Each steered wheel of a delivery robot needs a carrier that links two wishbones and a spring strut to the knuckle that turns with the wheel, 800 a year. From the middle of the upright kingpin axis, the wishbones' 8 mm pins run fore and aft 26 mm inboard, 28 mm down and 52 mm up, between bush flanges 36.4 mm apart, and the upper pin also holds the strut's 12 mm wide eye of 8 mm radius; the knuckle turns on two 8 mm kingpins in flanged bushes, 10 mm outside and 10 mm long with 1 mm flanges, against faces 27.9 mm above and below the middle, and sweeps a radius of 24 mm while its arm points backwards. A 5 mm motor cable runs straight inboard at mid-height in a 25 mm grommet, a kerb pushes the wheel back with 2 kN at a point 52.5 mm outboard, and the strut pushes with up to 2.5 kN.

A knuckle held above and below calls for a C shape: two jaws, and a web inboard of the swept circle. The C is open fore and aft, so the steering arm can swing.

I mill it from a 6061-T6 block. At 800 a year a forging die would hardly pay, and both kingpin seats can be reamed in one pass, which keeps them in line. The width of 36 mm leaves 0.4 mm between the bush flanges.

The jaws are 10 mm thick, the length of a bush, and their inner faces stand 29 mm from the middle: the 1 mm flange and 0.1 mm of play fill the gap to the knuckle. The web's face lies 27 mm inboard, 3 mm outside the sweep, and sloping 12 mm haunches stiffen the corners where the knuckle leaves room.

The web is 7 mm thick, with the 25 mm eye through it. At the top a 12.4 mm slot takes the strut's eye. Its two cheeks of 11.8 mm bear 2.5 kN at only 13 MPa.

CAD program (FreeCAD, mm):

```python
"""Hub carrier."""

import FreeCAD as App
import Part
from FreeCAD import Vector

LEAD_IN = 0.5  # chamfer at the mouth of a seat or pin hole
TYRE_D = 216
AXLE_Z = TYRE_D / 2
PIN_D = 8
BUSH_D = 10
ARM_EYE_R = 8
OUTER_Y, OUTER_Z = 194, (80, 160)  # the wishbones' pins in the upright
KINGPIN_Y, UPRIGHT_W, JAW_Z, JAW_T, JAW_HAUNCH, JAW_REACH, WEB_Y = 220, 36, 29, 10, 12, 10, -27
UPRIGHT_R, CLEVIS_W, CLEVIS_DEPTH, CABLE_EYE_D = 6.5, 12.4, 10, 25


def half_section(*points):
    """A closed outline of (radius, z) points, to be revolved about z."""
    corners = [Vector(r, 0, z) for r, z in points]
    return Part.Face(Part.makePolygon(corners + corners[:1]))


def chamfered_bore(diameter, length):
    """A hole along z, about its middle, with a lead-in at both ends."""
    r, end = diameter / 2, length / 2
    section = half_section((0, -end), (r + LEAD_IN, -end), (r, LEAD_IN - end), (r, end - LEAD_IN), (r + LEAD_IN, end), (0, end))
    return section.revolve(Vector(0, 0, 0), Vector(0, 0, 1), 360)


def corners_at(shape, *points):
    """The edges along x whose middles are at the (y, z) points."""
    return [e for e in shape.Edges if any((e.CenterOfMass - Vector(0, *p)).Length < 1e-3 for p in points)]


EYES = [(OUTER_Y - KINGPIN_Y, z - AXLE_Z) for z in OUTER_Z]  # an upright's pins, from the middle of the kingpin


def upright_body(outboard, round_corners):
    """A post between the wishbones' pins, with a block that stands outboard and an opening in it."""
    y, high = EYES[1]
    x = -UPRIGHT_W / 2
    outline = [(y + ARM_EYE_R, high), *outboard, (y - ARM_EYE_R, high)]
    corners = [Vector(x, *p) for p in outline]
    crown = Part.Arc(corners[-1], Vector(x, y, high + ARM_EYE_R), corners[0]).toShape()
    side = Part.Face(Part.Wire(Part.makePolygon(corners).Edges + [crown]))
    part = side.extrude(Vector(UPRIGHT_W, 0, 0))
    part = part.makeFillet(UPRIGHT_R, corners_at(part, *round_corners))

    # fork for the damper's eye
    fork = Part.makeBox(CLEVIS_W, 4 * ARM_EYE_R, 2 * CLEVIS_DEPTH,
                        Vector(-CLEVIS_W / 2, y - 2 * ARM_EYE_R, high - CLEVIS_DEPTH))
    part = part.cut(fork)

    bore = chamfered_bore(PIN_D, UPRIGHT_W).rotated(Vector(0, 0, 0), Vector(0, 1, 0), 90)
    for eye in EYES:
        part = part.cut(bore.translated(Vector(0, *eye)))
    return part


y, top = EYES[0][0], JAW_Z + JAW_T
haunches = [(WEB_Y + JAW_HAUNCH, JAW_Z), (WEB_Y, JAW_Z - JAW_HAUNCH), (WEB_Y, JAW_HAUNCH - JAW_Z), (WEB_Y + JAW_HAUNCH, -JAW_Z)]
block = [
    (y + ARM_EYE_R, top), (JAW_REACH, top), (JAW_REACH, JAW_Z),
    *haunches,
    (JAW_REACH, -JAW_Z), (JAW_REACH, -top), (y - ARM_EYE_R, -top),
]
carrier = upright_body(block, [*haunches, block[0], block[-1]])

kingpin_hole = Part.makeCylinder(BUSH_D / 2, 2 * top + 2, Vector(0, 0, -top - 1))
cable_hole = Part.makeCylinder(CABLE_EYE_D / 2, 20, Vector(0, WEB_Y - 10, 0), Vector(0, 1, 0))
carrier = carrier.cut(kingpin_hole).cut(cable_hole)

result = carrier.removeSplitter()
Part.show(result)
```
